- One of four legs that carry a robot arm's pedestal; 1,200 a year.
- Datum: the top face of its foot plate, 240 mm square and 20 mm thick. The underside of the pedestal's 15 mm top plate lies 560 mm above it.
- Beams 120 mm square meet two neighbouring sides, from 440 to 560 mm. Gussets 115 mm high stand under them.
- All these joints are welded, and both ends are closed by the plates.
- Load: 7 kN down, or 1.65 kN sideways at the top when the arm brakes its turn.
- The leg stands 605 mm from the turning axis and the arm reaches 2,370 mm, so sway at the top grows fourfold at the hand. Keep it under 1 mm there.
- Dry, dusty hall.

Sway decides the section, not strength. I take S235 square tube, 120 × 4 mm, as wide as the beams, so that their outer faces lie flush. Its second moment is about 4.0 million mm⁴. Taken as a free cantilever, 1.65 kN at 560 mm moves the top by 0.12 mm, or 0.45 mm at the hand. Braking pushes the leg along the tube's diagonal, where the corners lie 82 mm from the middle, so the bending stress is then 19 MPa, and the 7 kN add 4 MPa.

The tube is sawn square to 560 mm and needs no other shaping, as foot plate, top and gussets bring all the joints. With both ends welded shut, the heated air inside would blow through the last seam, so a 6 mm vent goes through one wall at 200 mm, clear of beams and gussets. Paint follows after welding.

The part in build123d (millimetres):

```python
"""Leg."""

import math
from collections import namedtuple
from build123d import *

PEDESTAL_H = 595
DRAFT = 1
LEAD_IN, CUTTER_R, REAM_STOCK = 0.8, 10, 0.15
CHAMFER_TIP = 2
PITCH = {3: 0.5, 4: 0.7, 5: 0.8, 6: 1, 8: 1.25, 10: 1.5, 12: 1.75, 16: 2, 20: 2.5}
CLEAR = {3: 3.4, 4: 4.5, 5: 5.5, 6: 6.6, 8: 9, 10: 11, 12: 13.5, 16: 17.5}
CORE = {3: 2.5, 4: 3.3, 5: 4.2, 6: 5, 8: 6.8, 10: 8.5, 12: 10.2, 16: 14, 20: 17.5}
WAYS = {"+X": (1, 0, 0), "-X": (-1, 0, 0), "+Y": (0, 1, 0), "-Y": (0, -1, 0), "+Z": (0, 0, 1), "-Z": (0, 0, -1)}
BACK_STOP = 37  # degrees; "+XZ" is +X raised this far towards +Z (not used on the leg)
WAYS |= {sign + "XZ": tuple(Vector(s, 0, 0).rotate(Axis.Y, -BACK_STOP)) for sign, s in (("+", 1), ("-", -1))}
RIM_ANGLE = 59  # degrees; "+ZX" is +X raised this far towards +Z (not used on the leg)
WAYS |= {sign + "ZX": tuple(Vector(s, 0, 0).rotate(Axis.Y, -RIM_ANGLE)) for sign, s in (("+", 1), ("-", -1))}
ELBOW_SLANT = 33  # degrees; "+XXZ" is +X raised this far towards +Z (not used on the leg)
WAYS |= {sign + "XXZ": tuple(Vector(s, 0, 0).rotate(Axis.Y, -ELBOW_SLANT)) for sign, s in (("+", 1), ("-", -1))}


def at(point, way="+Z"):
    """A place whose z points along way."""
    return Plane(point, x_dir=(0, 1, 0) if "X" in way else (1, 0, 0), z_dir=WAYS[way]).location


class Hub(tuple):
    """A circle (x, y, r) that an outline wraps round."""


def outline(nodes):
    """A face, counter-clockwise through corners (x, y), rounded corners (x, y, r) and hubs."""
    centres = [Vector(n[0], n[1]) for n in nodes]
    wraps = [n[2] if isinstance(n, Hub) else 0 for n in nodes]
    sides = []
    for k, a in enumerate(centres):
        b, ra, rb = centres[(k + 1) % len(nodes)], wraps[k], wraps[(k + 1) % len(nodes)]
        way = (b - a).normalized().rotate(Axis.Z, math.degrees(math.asin((ra - rb) / (b - a).length)))
        out = Vector(way.Y, -way.X)
        sides.append([a + out * ra, b + out * rb, way])
    for k, n in enumerate(nodes):
        if len(n) > 2 and not wraps[k]:
            back = n[2] * math.tan(math.radians(sides[k - 1][2].get_angle(sides[k][2])) / 2)
            sides[k - 1][1] -= sides[k - 1][2] * back
            sides[k][0] += sides[k][2] * back
    edges = []
    for k, (start, end, _) in enumerate(sides):
        if len(nodes[k]) > 2:
            edges.append(Edge.make_tangent_arc(sides[k - 1][1], sides[k - 1][2], start))
        edges.append(Edge.make_line(start, end))
    return Face(Wire(edges))


def oblong(x0, y0, x1, y1, r=0):
    return outline([(x, y, r) if r else (x, y) for x, y in ((x0, y0), (x1, y0), (x1, y1), (x0, y1))])


def laid(face, axis, level):
    """An outline laid across an axis: it reads (y, z) across X, (x, z) across Y and (x, y) across Z."""
    return {"X": Plane.YZ.offset(level), "Y": Plane.XZ.offset(-level), "Z": Plane.XY.offset(level)}[axis].location * face


def slab(face, axis, low, high, parting=None, edge=0):
    """An outline extruded from low to high; with a parting it has draft from there, and edge rounds its free ends."""
    along = Vector(WAYS["+" + axis])
    with BuildPart() as part:
        if parting is None:
            extrude(laid(face, axis, low), high - low, along)
        for end in (low, high) if parting is not None else ():
            if end != parting:
                start = laid(face, axis, parting)
                start = start if start.normal_at().dot(along) * (end - parting) > 0 else -start
                extrude(start, abs(end - parting), taper=DRAFT)
        if edge:
            ends = [end for end in (low, high) if end != parting]
            fillet([e for e in part.edges() if any(abs(e.position_at(0.3).dot(along) - end) < 1e-4 for end in ends)], edge)
    return part.part


def turned(profile, place=Location()):
    """A body of revolution about z from its section (r, z)."""
    with BuildPart() as part:
        revolve(laid(outline(profile), "Y", 0), Axis.Z)
    return place * part.part


Cut = namedtuple("Cut", "kind way spots d depth cored above edges turn", defaults=(0, 0, (), 0))


def drilled(way, spots, d, depth, above=0):
    return Cut("drill", way, spots, d, depth, 0, above)


def pointed(d, depth):
    """The end of a drilled hole, from the axis outward."""
    return [(0, -depth - d / 2 * math.tan(math.radians(20))), (d / 2, -depth)]


def cutters(c):
    """What a machined feature takes away."""
    r, top = c.d / 2, c.above + 0.01
    if c.kind == "flat":
        place = at(c.spots[0], c.way) * Rot(0, 0, c.turn)
        x, y, _ = (place.inverse() * Pos(c.spots[1])).position
        return [place * slab(oblong(min(x, 0), min(y, 0), max(x, 0), max(y, 0), CUTTER_R), "Z", 0, top + 1)]
    if c.kind == "slot":
        place = at(c.spots[0], c.way)
        x, y, _ = (place.inverse() * Pos(c.spots[1])).position
        slot = outline([Hub((0, 0, r)), Hub((x, y, r))])
        return [place * slab(slot, "Z", -c.depth, -LEAD_IN).fuse(Solid.extrude_taper(laid(slot, "Z", -LEAD_IN), (0, 0, 2 * LEAD_IN), -45))]
    if c.kind == "edge":
        vee = outline([(-c.depth - 1, 1), (CHAMFER_TIP - c.depth, -CHAMFER_TIP), (2 * CHAMFER_TIP - c.depth + 1, 1)])
        sections = [Plane(e @ 0, x_dir=(e % 0).cross(Vector(WAYS[c.way])), z_dir=-(e % 0)).location * vee for e in c.edges]
        return [
            Solid.extrude(s, e @ 1 - e @ 0) if e.geom_type == GeomType.LINE else Solid.revolve(s, round(math.degrees(e.length / e.radius), 9), Axis(e.arc_center, WAYS[c.way]))
            for s, e in zip(sections, c.edges)
        ]
    if c.kind == "face":
        section = [(0, 0), (r, 0), (r, top + 1), (0, top + 1)]
    elif c.kind == "pocket":
        section = [(0, -c.depth), (r, -c.depth), (r, top), (0, top)]
    elif c.kind == "seat":
        section = [(0, -c.depth), (r, -c.depth), (r, -LEAD_IN), (r + LEAD_IN, 0), (0, 0)]
    elif c.kind == "mouth":
        section = [(0, -c.depth), (r, -c.depth), (r + c.depth + CHAMFER_TIP, CHAMFER_TIP), (0, CHAMFER_TIP)]
    elif c.kind == "journal":
        section = [(r, -c.depth), (c.cored / 2 + 2, -c.depth), (c.cored / 2 + 2, 1), (r - LEAD_IN, 1), (r - LEAD_IN, 0), (r, -LEAD_IN)]
    elif c.kind == "drill":
        section = [*pointed(c.d, c.depth), (r, top), (0, top)]
    elif c.kind == "ream":
        section = [*pointed(c.d - REAM_STOCK, c.depth), (r, -c.depth), (r, -LEAD_IN), (r + LEAD_IN, 0), (r + LEAD_IN, 1), (0, 1)]
    elif c.kind == "tap":
        section = [*pointed(CORE[c.d], c.depth + 3 * PITCH[c.d]), (CORE[c.d] / 2, -c.depth), (r, -c.depth), (r, top), (0, top)]
    else:
        rim, bore = 1.12 * c.d + 0.1, CLEAR[c.d] / 2
        section = [*pointed(2 * bore, c.depth), (bore, bore - rim), (rim, 0), (0, 0)]
    tool = turned(section)
    return [at(spot, c.way) * tool for spot in c.spots]


def machine(cuts):
    """Cuts the features into the part that is being built."""
    for c in cuts:
        add(cutters(c), mode=Mode.SUBTRACT)


TOP_T = 15
TUBE = 120
TUBE_WALL = 4
TUBE_R = 8
FOOT_T = 20
LEG_L = PEDESTAL_H - TOP_T - FOOT_T
TUBE_VENT = [drilled("+X", [(TUBE / 2, 0, 200)], 6, TUBE_WALL + 1)]  # lets the air out in welding
length = LEG_L

with BuildPart() as part:
    with BuildSketch():
        RectangleRounded(TUBE, TUBE, TUBE_R)
        RectangleRounded(TUBE - 2 * TUBE_WALL, TUBE - 2 * TUBE_WALL, TUBE_R - TUBE_WALL, mode=Mode.SUBTRACT)
    extrude(amount=length)
    machine(TUBE_VENT)

result = part.part
```
